This upright pin lets a mower's front caster swivel, and tells the mower that it has been lifted. It turns and slides in two 8 mm plastic bushes, whose outer faces are 37 mm apart. Below them it carries the caster fork, by a boss 11 mm long with a 7.77 mm bore, which touches the lower bush while the mower stands. Off the ground, pin and fork must fall 8 mm by their own weight and stop there. The pin's top holds a 6 x 3 mm magnet, read through a roof 13.2 mm above the upper bush; the room there is 15.2 mm across. The wheel trails by 22 mm and may bear 108 N. Wet grass all season; 30,000 a year.

The pin must still fall freely after a wet season, so rust is out: 304 stainless, with a 7.85 mm shank that leaves 0.15 mm of play in the bushes. The mower's whole weight bends it by 108 N x 22 mm = 2.4 N m. Over a section modulus of 47.5 mm³ that is 50 MPa, about a quarter of the steel's yield, which leaves room for side loads in a turn.

A 13 mm head stands 8 mm above the upper bush and ends the drop. It is 4.5 mm thick, with a cup 3 mm deep that takes the magnet flush and leaves 0.7 mm under the roof. Heading forms head and cup from wire without chips.

The shank is 0.08 mm over the fork's bore and is pressed in. The fork must not fall off if that grip relaxes, so a groove of 7 mm diameter just below the boss takes a retaining clip. The pin runs on 3 mm past the groove's upper edge.

The model, in FreeCAD:

```python
"""Caster stem, drawn upside down: z = 0 is the head's underside, and z runs down the shank. GUIDE_Z, GUIDE_TOP, STEM_Z and FORK_BOSS are heights above the floor."""

import FreeCAD as App
import Part
from FreeCAD import Vector

GLUE = 0.1  # play of a glued seat, on the diameter
STEM_D, CASTER_DROP = 7.85, 8  # the stems fall freely in their pressed-in 8 mm bushes when the mower is lifted
MAGNET_D, MAGNET_H = 6, 3  # the magnet in the pin's head


def peg(d, z0, z1):
    """A round of diameter d from z0 up to z1."""
    return Part.makeCylinder(d / 2, z1 - z0, Vector(0, 0, z0))


def rim(shape, z):
    """The edges centred at height z."""
    return [e for e in shape.Edges if abs(e.CenterOfMass.z - z) < 1e-4]


GUIDE_Z = 108
GUIDE_TOP = 143
FLANGED_BUSH_T = 1  # flange thickness
STEM_Z, STEM_HEAD_H = GUIDE_TOP + FLANGED_BUSH_T + CASTER_DROP, 4.5  # the underside of the stem's head, which carries a magnet
FORK_BOSS = (96, GUIDE_Z - FLANGED_BUSH_T)  # the mower rests on its upper end
STEM_L = 59
CLIP_T = 0.9
CLIP_GROOVE = 7
PIN_HEAD_D = 13
STEM_GROOVE = STEM_Z - FORK_BOSS[0]
length = STEM_L
groove = STEM_GROOVE
head = STEM_HEAD_H
cup = MAGNET_H

r = STEM_D / 2
groove_end = groove + CLIP_T + 0.05

pin = peg(PIN_HEAD_D, -head, 0)
pin = pin.makeFillet(0.5, rim(pin, -head))
pin = pin.makeFillet(0.3, rim(pin, 0))
pin = pin.multiFuse([
    peg(STEM_D, 0, groove),
    peg(CLIP_GROOVE, groove, groove_end),
    peg(STEM_D, groove_end, length - 0.6),
    Part.makeCone(r, r - 0.6, 0.6, Vector(0, 0, length - 0.6)),
]).removeSplitter()
pin = pin.cut(peg(MAGNET_D + GLUE, -head, cup - head))

result = pin
Part.show(result)
```
